In our tape winding machine an open ring carries the tape round a wire harness. This gear passes the drive from the motor's gear to that ring.

All teeth are module 1.25 with a 20° pressure angle. The steel motor gear has 24 teeth, with its axis 27.5 mm from yours. The hard-anodised ring is cut as 72 teeth, 57.5 mm away, and turns at up to 500 rpm. Its slot leaves a 45° gap, so your teeth leave mesh and re-enter it every turn.

Heights count from the chamber's floor. The motor's teeth stand at 4.5 to 11 mm and the ring's at 4.9 to 11.9. A fixed 5 mm axle carries two 695 bearings (5 x 13 x 4), whose outer ends lie at 1.5 and 11 mm. The pocket round you has a radius of 14.5 mm.

The motor can give 0.5 N m when stalled. Expect lint, and grease once a month. We need 200 a year.

The centre distances fix 20 teeth: (24 + 20) × 1.25 / 2 = 27.5 mm. At 500 rpm of the ring the gear turns at 500 × 72/20 = 1,800 rpm.

A stalled motor puts 0.5/0.015 = 33 N on a tooth. With a form factor of 0.32 that is 33/(6.5 × 1.25 × 0.32) = 13 MPa at the root. Acetal bears this easily, runs on steel and anodised teeth with little grease, and gives slightly when the ring's end tooth comes back into mesh.

The blank is turned, then hobbed. The teeth are 6.5 mm wide, too short for two 4 mm bearings, so a 3 mm hub lengthens the body to 9.5 mm. At 18 mm the hub lies inside the 21.9 mm root circle, and the hob runs out over it.

Each end has a 12.92 mm seat, 0.08 mm tight on its bearing. A 1.5 mm web between the seats stops both outer rings. The teeth are thinned by 0.08 mm for backlash.

The model, in FreeCAD:

```python
"""Small pinion. Z = 0 is the lower face of the teeth, 4.5 mm above the chamber's floor; the hub points down to the floor."""

import math
import FreeCAD as App
import Part
from FreeCAD import Vector


def polar(r, angle):
    return Vector(r * math.cos(math.radians(angle)), r * math.sin(math.radians(angle)), 0)


SHAFT_EDGE = 0.3
MODULE, PRESSURE_ANGLE, BACKLASH = 1.25, 20, 0.08
PINION_TEETH = (20, 36)
TEETH_W = 6.5
PINION_HUB_D = 18
PINION_HUB_H = 3
PINION_BORE = 11.5
PINION_PRESS = 0.08
BEARING_D = 13
BEARING_W = 4


def pitch_r(teeth):
    return MODULE * teeth / 2


def gear_outline(teeth):
    """Involute spur teeth, one of them centred on +X."""
    pitch, pressure = pitch_r(teeth), math.radians(PRESSURE_ANGLE)
    base, root, tip = pitch * math.cos(pressure), pitch - 1.25 * MODULE, pitch + MODULE
    low = max(base, root)

    def half(r):
        roll = math.acos(min(base / r, 1))
        return math.degrees((math.pi * MODULE / 2 - BACKLASH) / (2 * pitch) + math.tan(pressure) - pressure - math.tan(roll) + roll)

    def flank(middle, side):
        curve = Part.BSplineCurve()
        curve.interpolate([polar(r, middle + side * half(r)) for r in radii])
        return curve.toShape()

    def foot(middle, side):
        angle = middle + side * half(low)
        return Part.LineSegment(polar(root, angle), polar(low, angle)).toShape()

    def arc(r, start, end):
        return Part.Arc(polar(r, start), polar(r, (start + end) / 2), polar(r, end)).toShape()

    radii = [low + (tip - low) * f for f in (0, 0.12, 0.35, 0.65, 1)]
    step = 360 / teeth
    edges = []
    for k in range(teeth):
        middle = k * step
        if root < low:
            edges.append(foot(middle, -1))
        edges.append(flank(middle, -1))
        edges.append(arc(tip, middle - half(tip), middle + half(tip)))
        edges.append(flank(middle, 1))
        if root < low:
            edges.append(foot(middle, 1))
        edges.append(arc(root, middle + half(low), middle + step - half(low)))
    return Part.Face(Part.Wire(edges))


def hub_rims(gear):
    """The edges of the hub's end, and the bore's mouth in the gear's face."""
    circles = [e for e in gear.Edges if len(e.Vertexes) == 1]
    return [e for e in circles
            if abs(e.CenterOfMass.z + PINION_HUB_H) < 0.01 or abs(e.CenterOfMass.z - TEETH_W) < 0.01]


teeth = PINION_TEETH[0]

gear = gear_outline(teeth).extrude(Vector(0, 0, TEETH_W))
hub = Part.makeCylinder(PINION_HUB_D / 2, PINION_HUB_H, Vector(0, 0, -PINION_HUB_H))
gear = gear.fuse(hub).removeSplitter()

bore = Part.makeCylinder(PINION_BORE / 2, PINION_HUB_H + TEETH_W + 2, Vector(0, 0, -PINION_HUB_H - 1))
gear = gear.cut(bore)

# press seats for two 695 bearings
seat_r = (BEARING_D - PINION_PRESS) / 2
for z in (TEETH_W - BEARING_W, -PINION_HUB_H):
    gear = gear.cut(Part.makeCylinder(seat_r, BEARING_W, Vector(0, 0, z)))

gear = gear.removeSplitter()
gear = gear.makeChamfer(SHAFT_EDGE, hub_rims(gear))

result = gear
Part.show(result)
```
